Standing upright on a robot arm's turret, this part carries the whole shoulder drive. Measured from the shoulder axis and the turret's vertical mounting face, the turret offers M5 threads at ±46 mm, 75 and 88 mm below the axis, and 4 mm dowels at ±38.5 mm, 81.5 mm below; its deck lies 97 mm below, and two leads, 10.5 mm wide together, cross on the centre line 19 mm above the deck. They rise through a bush in the deck, whose 26 mm rim is 1 mm high and centred 16 mm in front of the mounting face. The drive comes from the turret's side with a 110 mm bearing ring, twelve M4 bolts on a 102 mm circle, a turning 89 mm flange and a 120 mm collar, while rubber buffers on the other side stand 13.3 mm from the mounting face. A blocked tool can push 467 N squarely against the plate, 345 mm above the axis and 336 mm to one side; two plates are made a year.

Bending out of its plane governs. At the upper screws the moment is 467 × 0.42 = 196 N m. I use nearly all the room, 13 mm of thickness, and leave 0.3 mm to the buffers. Across 119 mm, less the lead opening and two holes, that gives about 85 MPa, and the 157 N m of twist adds some 34 MPa of shear. 6061-T6 bears both well.

The head is a 122 mm circle, which covers the collar, and 30 mm blends lead it into the straight sides. A seat of 110 mm, 2 mm deep, centres the bearing, and a 91 mm bore clears the turning flange by 1 mm. An arch 26 mm wide and 24 mm high lets the leads through and clears the bush's rim, which reaches under the plate, by 0.35 mm on each side once the plate is in place. At its middle the rim is as wide as the arch and would catch as the plate slides on, so the bush goes in after the plate, from the buffers' side.

The foot ends 0.5 mm above the deck, so the dowels alone set the height. The seat, outline and all holes are milled in one set-up, which keeps the axis true to the dowel holes.

The model, in OpenSCAD:

```openscad
// Shoulder plate, drawn lying flat: the shoulder axis is z, y points up when it stands, and z = 0 is the face against the turret.

$fn = 192;
eps = 0.01;

SHOULDER_Z = 380;
EDGE = 0.5;
EASY = 0.02;
CLEAR_4 = 4.5;
CLEAR_5 = 5.5;
DOWEL_D = 4;
FOOT_T = 8;
TUBE_L = 185;
TUBE_SEAT = 1.5;
TOP_T = 8;
RING_T = 10;
DISC_SPIGOT = 12;
TUBE_Z = FOOT_T - TUBE_SEAT;
TOP_Z = TUBE_Z + TUBE_L - TUBE_SEAT;
RING_Z = TOP_Z + TOP_T;
DISC_Z = RING_Z + RING_T;
HANG_Z = -59;
TURRET_D = 122;
DECK_T = 10;
PLATE_W = 119;
PLATE_T = 13;
PLATE_SEAT = 2;
PLATE_BLEND = 30;
PLATE_GAP = 0.5;  // under the plate's foot: the dowels alone set its height
ARCH_W = 26;
ARCH_H = 24;
ARCH_R = 7;
PLATE_SCREW_X = 46;
PLATE_SCREW_H = [9, 22];  // above the deck
PLATE_DOWEL_X = 38.5;
BOLTS = 12;

BIG_RING_D = 110;  // crossed roller bearing
BIG_BOLT_PCD = 102;
BIG_MOUNT_BORE = 91;
BIG_FLANGE_Z = 18;  // output flange

BASE_MOUNT_Z = DISC_Z - DISC_SPIGOT - HANG_Z;
TURRET_Z = BASE_MOUNT_Z + BIG_FLANGE_Z;
PLATE_DROP = SHOULDER_Z - TURRET_Z - DECK_T;

module through_hole(d) {
    translate([0, 0, -eps])
        cylinder(d = d, h = PLATE_T + 2 * eps);
}

module plate_drilling() {
    // gear bolts
    for (k = [0 : BOLTS - 1])
        rotate([0, 0, 360 * k / BOLTS])
            translate([BIG_BOLT_PCD / 2, 0, 0])
                through_hole(CLEAR_4);

    for (side = [1, -1]) {
        // turret screws
        for (h = PLATE_SCREW_H)
            translate([side * PLATE_SCREW_X, h - PLATE_DROP, 0])
                through_hole(CLEAR_5);

        // turret dowels
        translate([side * PLATE_DOWEL_X, (PLATE_SCREW_H[0] + PLATE_SCREW_H[1]) / 2 - PLATE_DROP, 0])
            through_hole(DOWEL_D + EASY);
    }
}

module plate_outline() {
    difference() {
        offset(r = -PLATE_BLEND)
            offset(delta = PLATE_BLEND)
                union() {
                    circle(d = TURRET_D);
                    translate([-PLATE_W / 2, -(PLATE_DROP - PLATE_GAP)])
                        square([PLATE_W, PLATE_DROP - PLATE_GAP]);
                }
        translate([0, -PLATE_DROP])
            offset(r = ARCH_R)
                square([ARCH_W - 2 * ARCH_R, 2 * (ARCH_H - ARCH_R)], center = true);
    }
}

// The room of a pilot seat that opens at z = 0, with its lead-in and the bore behind it.
module seat(seat_d, bore, depth, through) {
    rotate_extrude()
        polygon([
            [0, -eps],
            [seat_d / 2 + EDGE + eps, -eps],
            [seat_d / 2, EDGE],
            [seat_d / 2, depth],
            [bore / 2, depth],
            [bore / 2, through + eps],
            [0, through + eps]
        ]);
}

difference() {
    linear_extrude(height = PLATE_T)
        plate_outline();
    seat(BIG_RING_D, BIG_MOUNT_BORE, PLATE_SEAT, PLATE_T);
    plate_drilling();
}
```
